A screw-in hatch sits on the deck of a plastic river float, and water must not get in under its ring, to IP67. The deck is a moulded polyethylene flat that is never quite even; the opening in it is 153 mm across. The ring is 182 mm outside, with a 152 mm spigot that drops into the opening, and its underside is flat. Six M4 screws, evenly spaced at radius 84 mm, pull it down until 2 mm is left between ring and deck. They clamp a plastic ring, so they can't press hard. The seal sees sun at its edge and is renewed when the ring comes off. We make 200 floats a year.

Small screws and a wavy deck rule out hard rubber, which would need more force than the ring can give between its screws. Closed-cell foam gives way easily and still holds water back.

It is 3 mm thick. Squeezed to the 2 mm gap it gives up a third of its thickness, and that is what follows the waves in the moulding.

The ring-shaped blank is 180 mm outside, 1 mm inside the hatch ring's edge so that it doesn't show or catch, and 153 mm inside, like the opening. The six screw holes are 4.5 mm. They leave 5.2 mm of foam on the hatch side and 3.7 mm outside, so there is an unbroken band on both sides of each screw. It is laser cut from flat sheet, which needs no tool.

The part in OpenSCAD (millimetres):

```openscad
// Hatch gasket.

$fn = 256;

HATCH_CUT = 153;
RING_D = 182;
RING_SCREW_R = 84;
GASKET_T = 3;
M4_CLEAR = 4.5;

eps = 0.01;

difference() {
    cylinder(d = RING_D - 2, h = GASKET_T);

    translate([0, 0, -eps])
        cylinder(d = HATCH_CUT, h = GASKET_T + 2 * eps);

    for (a = [30 : 60 : 330])
        rotate([0, 0, a])
            translate([RING_SCREW_R, 0, -eps])
                cylinder(d = M4_CLEAR, h = GASKET_T + 2 * eps, $fn = 96);
}
```
